In a motorised toy hand, one motor drives two neighbouring fingers. Its shaft is made of two axles that meet end to end between the fingers, and this piece makes them turn as one. Ten more of the same piece serve as visible sleeves on trim and hinge rods.

Requirements, from a datum midway between the two axle ends:
- Both axles are crosses, 4.70 mm over arms 1.84 mm thick, in line with each other. Their ends lie 0.1 mm to each side of the datum.
- It passes 0.13 N·m, the most that the drive's clutch lets through, in both directions.
- The fingers' posts stand 8.1 mm to each side of the datum.
- The rounded end of a thin beam comes to 4.3 mm from the shaft's axis.
- A child pushes it on by hand, and it stays put without a fastener.
- Dry indoor running at under 20 turns a minute. Yearly need: 220,000.

The piece has to grip two axle ends equally and show a clean outside. A plain round sleeve with one cross hole right through does both, moulded in ABS with a core pin from each end.

It is 15.8 mm long, which leaves 0.2 mm to each post and takes in 7.8 mm of each axle. The outside is 7.2 mm, so 0.7 mm stays free to the beam's end, and the wall over the tips of the cross is still 1.2 mm.

Torque is no problem. 130 N·mm on four arms at about 1.6 mm radius is 20 N per arm, on some 3 mm² of flank in the hole's straight seat: about 7 MPa, which ABS carries with ease.

The push decides the fit. The hole clears the arms' flanks and one pair of tips, and grips the other pair by 0.04 mm (4.66 on 4.70). The sleeve then springs oval, where a hole that was tight all round would have to stretch it. So fine a grip needs a mould that holds 0.01 mm: from an ordinary one, which holds 0.1 mm, some sleeves would be loose and others too tight to push on.

The core pins decide how long that seat is. A hole straight right through would give each pin 7.9 mm without draft, where 2.8 mm is the limit. So the hole is straight for only 2.8 mm to each side of the middle, and from there widens to its mouths by 0.6° on every wall. Each axle bears on about 2.4 mm of the seat, behind the 0.3 mm chamfer on its end.

The part in CadQuery (millimetres):

```python
"""Joiner. A smooth sleeve, two long, with a cross hole."""

import math
import cadquery as cq

U = 8                                       # pitch of holes and studs
PLAY = 0.1                                  # each face stands back from the grid by this
DRAFT = 0.6
CROSS, CROSS_ARM = 4.74, 1.86               # the cross hole: over one pair of its arms, and the width of an arm
CROSS_GRIP = 4.66                           # over the other pair: the hub springs oval, and slides on by hand
SEAT = 2.8                                  # a wall so deep needs no draft: there a cross hole grips


def wall(half):
    """The hole's wall from end to end, `half` from the axis at the seat."""
    flare = (U - SEAT) * math.tan(math.radians(DRAFT))
    return [(half + flare, -U), (half, -SEAT), (half, SEAT), (half + flare, U)]


def arms(plane, over):
    """One pair of the cross's arms, square to `plane`, that measures `over` from tip to tip."""
    side = wall(CROSS_ARM / 2)
    bar = (
        cq.Workplane(plane)
        .polyline(side + [(-x, z) for x, z in reversed(side)])
        .close()
        .extrude(CROSS, both=True)
    )
    tips = (
        cq.Workplane(plane)
        .polyline([(0, -U)] + wall(over / 2) + [(0, U)])
        .close()
        .revolve(360, (0, 0, 0), (0, 1, 0))
    )
    return bar.intersect(tips)


BUSH_D = 7.2

# The sleeve's hole, for a core pin from each end: a straight seat in the middle, and draft from there to both mouths
hole = arms("YZ", CROSS).union(arms("XZ", CROSS_GRIP))

joiner = cq.Workplane("XY").circle(BUSH_D / 2).extrude(U - PLAY, both=True).cut(hole)

result = joiner
```
